We need the front cover of a plug-in power module, 20,000 a year. It hides the bay's edge, stops the module at full depth and passes about 3 l/s of cooling air at up to 45 °C.

Datum is the middle of the metal front plate's face: x across the thickness, y rearward, z across the width, in mm. The bay's mouth is 41.2 × 85.2; the front may fill 44 × 100.

- Shell walls inside at z ±41.2, 0.8 thick, with windows 4.6 × 3 at y 7: x ±14.3 at high z, ±6 at low z.
- Inlet flange 30.5 × 22.5, centre z 22.5.
- Release tab 16 wide, z 34 to 37.2, moving toward the inlet.
- Handle seat at y −3.6: legs 18.5 high, x 16.1 to 18.7 each side, with 6 mm posts at x ±14.4. Screws come from behind.
- Lamps 2 × 5 at x −1.5 and 13, z −38.6.
- Plate vents in ten rows, 4.5 pitch, from z −32.9.

The cover is a hollow PC-ABS V0 moulding, 42 × 90. That overlaps the bay's mouth on all four sides, so the rim forms the depth stop. The face wall is 1.5, the rim 1.7 and the draft 1°.

Four hooks snap into the shell's windows. Each is 1.2 thick, bends 0.6 on entry and is 7.6 long to its catch. The strain is 1.5 × 1.2 × 0.6 / 7.6² = 1.9%, acceptable for a single fitting. The barbs enter the 0.8 wall by 0.6 and stay inside its outer face. Openings in the rim let the mould's slides reach them.

Ten louvres, 3.2 high, line up with the plate's vents and open about 850 mm². They are shorter between the handle's legs. Two ribs support their bars.

Solid bosses run from the plate to the handle's seat, so the screws do not squeeze the hollow face. Each lamp stops on a 0.2 ledge behind its window.

The model, in CadQuery:

```python
"""Bezel."""

import math

import cadquery as cq

T = 0.8
HZ = 42
IZ = HZ - T
M3_CLEAR = 3.2
FRONT_VENT_PITCH = 5.45
TAB_W = 16
BEZEL_HX, BEZEL_TOP, BEZEL_FOOT = 21, 44, -46
FACE_EDGE, FACE_MID, FACE_WALL, RIM, DRAFT = -5.6, -3.6, 1.5, 1.7, 1
LOUVRE_Z, LOUVRE_PITCH, LOUVRE_H = -32.9, 4.5, 3.2
LOUVRE_LS = [32] * 5 + [29, 29, 20.4, 20.4, 29]  # shorter between the handle's legs
LOUVRE_MID = LOUVRE_Z + (len(LOUVRE_LS) - 1) * LOUVRE_PITCH / 2
LABEL_Z, LABEL_SIZE = -39.5, (35, 7.8)
HOOKS = [(-14.3, 1), (14.3, 1), (-6, -1), (6, -1)]  # x and wall
HOOK_W, HOOK_T, HOOK_BARB, HOOK_NOTCH = 3.8, 1.2, 0.7, 2
WINDOW_Y = 7
WINDOW_L = 3
HANDLE_HX, HANDLE_H, HANDLE_WALL = 18.7, 18.5, 2.6
BOSS_X, BOSS_D = 14.4, 6  # the handle is screwed through the bezel to the front plate
LAMP_AT, LAMP_Z = [(-1.5, -2.7), (13, -3.3)], -38.6  # each lamp stops against a ledge behind its window
LAMP_W, LAMP_H, LAMP_PLAY, LAMP_LEDGE = 2, 5, 0.15, 0.2
INLET_Z = 22.5
INLET_FLANGE = (30.5, 22.5, 3.4)


def across(y, x=0, z=0):
    """The x-z plane at y; it faces the front."""
    return cq.Workplane("XZ", origin=(x, y, z))


def rearward(y, x=0, z=0):
    """The z-x plane at y; it faces the back, and its first axis is z."""
    return cq.Workplane("ZX", origin=(x, y, z))


def rounded(width, height, radius):
    """A rectangle with round corners."""
    return cq.Sketch().rect(width, height).vertices().fillet(radius)


def block(xs, ys, zs):
    """A box between two values on each axis."""
    spans = (xs, ys, zs)
    return cq.Workplane().box(*(abs(a - b) for a, b in spans)).translate(tuple(sum(span) / 2 for span in spans))


def behind_arc(half, edge, mid):
    """All that lies behind a face which curves across x, from y = mid at its middle to y = edge at x = half."""
    return (
        cq.Workplane("XY")
        .moveTo(-half, edge)
        .spline([(0, mid), (half, edge)], includeCurrent=True)
        .lineTo(half, 1)
        .lineTo(-half, 1)
        .close()
        .extrude(2 * HZ, both=True)
    )


def bezel_body(inset, wall):
    """The bezel's outside; or, set in by its rim and its wall, the hollow behind it."""
    return (
        across(0, z=(BEZEL_TOP + BEZEL_FOOT) / 2)
        .placeSketch(rounded(2 * (BEZEL_HX - inset), BEZEL_TOP - BEZEL_FOOT - 2 * inset, 0.8))
        .extrude(-FACE_EDGE, taper=DRAFT)
        .intersect(behind_arc(BEZEL_HX, FACE_EDGE + wall, FACE_MID + wall))
    )


def handle_roots(y, grow):
    """Where the handle's legs and their screw bosses stand."""
    roots = across(y).pushPoints(bosses).circle(BOSS_D / 2 + grow).extrude(-FACE_EDGE)
    for s in (-1, 1):
        leg = (
            across(y, x=s * (HANDLE_HX - HANDLE_WALL / 2))
            .placeSketch(rounded(HANDLE_WALL + 2 * grow, HANDLE_H + 2 * grow, 0.1 + grow))
            .extrude(-FACE_EDGE)
        )
        roots = roots.union(leg)
    return roots


def opening(length, height, radius, z):
    """A drafted opening through the face."""
    return (
        rearward(FACE_EDGE, z=z)
        .placeSketch(rounded(height, length, radius))
        .extrude(-FACE_EDGE, taper=DRAFT)
    )


def bezel_openings():
    """The mouth for the inlet's flange and the latch, and the louvres."""
    openings = opening(INLET_FLANGE[0] + 0.6, INLET_FLANGE[1] + 0.6, 2.3, INLET_Z)
    openings = openings.union(opening(TAB_W + 0.6, 13, 0.6, IZ + 0.4 - 13 / 2))
    for k, length in enumerate(LOUVRE_LS):
        openings = openings.union(opening(length, LOUVRE_H, 0.6, LOUVRE_Z + k * LOUVRE_PITCH))
    return openings


hollow = bezel_body(RIM, FACE_WALL)
catch, tip, hook_z = WINDOW_Y - WINDOW_L / 2 + 0.1, WINDOW_Y + WINDOW_L / 2 - 0.2, IZ - 0.1 - HOOK_T / 2
bosses, lamps = [(s * BOSS_X, 0) for s in (-1, 1)], [(x, LAMP_Z) for x, _ in LAMP_AT]

# ribs, bosses, lamp sleeves and the pads under the handle
flare = -2 * FACE_EDGE * math.tan(math.radians(DRAFT))  # they are widest at the face
inside = (
    rearward(FACE_EDGE)
    .pushPoints([(LOUVRE_MID, s * FRONT_VENT_PITCH) for s in (-1, 1)])
    .rect(len(LOUVRE_LS) * LOUVRE_PITCH + flare, 1 + flare)
    .extrude(-FACE_EDGE, taper=DRAFT)
    .pushPoints([(0, s * (BOSS_X + 1.5)) for s in (-1, 1)])
    .slot2D(BOSS_D + 3 + flare, BOSS_D + flare, 90)
    .extrude(-FACE_EDGE, taper=DRAFT)
    .pushPoints([(z, x) for x, z in lamps])
    .rect(LAMP_H + 2 + flare, LAMP_W + 2 + flare)
    .extrude(-FACE_EDGE, taper=DRAFT)
    .union(handle_roots(FACE_MID + FACE_WALL, 0.8))
)
for x, side in HOOKS:
    inside = inside.union(
        block(
            (x - HOOK_W / 2 - 0.1, x + HOOK_W / 2 + 0.1),
            (FACE_EDGE, -HOOK_NOTCH),
            (side * (hook_z - HOOK_T / 2), side * 2 * HZ),
        )
    )
inside = inside.intersect(hollow)

# shallow recess for the lamps' legend
label = (
    across(0, z=LABEL_Z)
    .placeSketch(rounded(*LABEL_SIZE, 1))
    .extrude(-FACE_EDGE)
    .cut(behind_arc(BEZEL_HX, FACE_EDGE + 0.3, FACE_MID + 0.3))
)

bezel = (
    bezel_body(0, 0)
    .faces("<Y")
    .edges()
    .fillet(0.5)
    .cut(hollow)
    .cut(label)
    .cut(bezel_openings())
    .union(inside)
    .cut(handle_roots(FACE_MID, 0.15))
    .cut(across(0).pushPoints(bosses).circle(M3_CLEAR / 2).extrude(-FACE_EDGE))
    .cut(across(0).pushPoints(lamps).rect(LAMP_W - 2 * LAMP_LEDGE, LAMP_H - 2 * LAMP_LEDGE).extrude(-FACE_EDGE))
)
for x, y in LAMP_AT:
    bezel = bezel.cut(across(0, x=x, z=LAMP_Z).rect(LAMP_W + LAMP_PLAY, LAMP_H + LAMP_PLAY).extrude(-y))
for x, side in HOOKS:
    # the mould's slide passes here
    slide = block((x - HOOK_W / 2 - 0.1, x + HOOK_W / 2 + 0.1), (-HOOK_NOTCH, 0), (side * IZ, side * 2 * HZ))
    hook = (
        rearward(-HOOK_NOTCH, x=x, z=side * hook_z)
        .rect(HOOK_T, HOOK_W)
        .extrude(HOOK_NOTCH + tip, taper=0.6)
    )
    profile = [
        (catch, 0),
        (tip, 0),
        (tip, 0.4),
        (catch + 0.6, HOOK_T / 2 + HOOK_BARB),
        (catch, HOOK_T / 2 + HOOK_BARB),
    ]
    barb = (
        cq.Workplane("YZ", origin=(x, 0, 0))
        .polyline([(y, side * (hook_z + z)) for y, z in profile])
        .close()
        .extrude(HOOK_W / 2 - 0.2, both=True)
    )
    bezel = bezel.cut(slide).union(hook).union(barb)

result = bezel
```
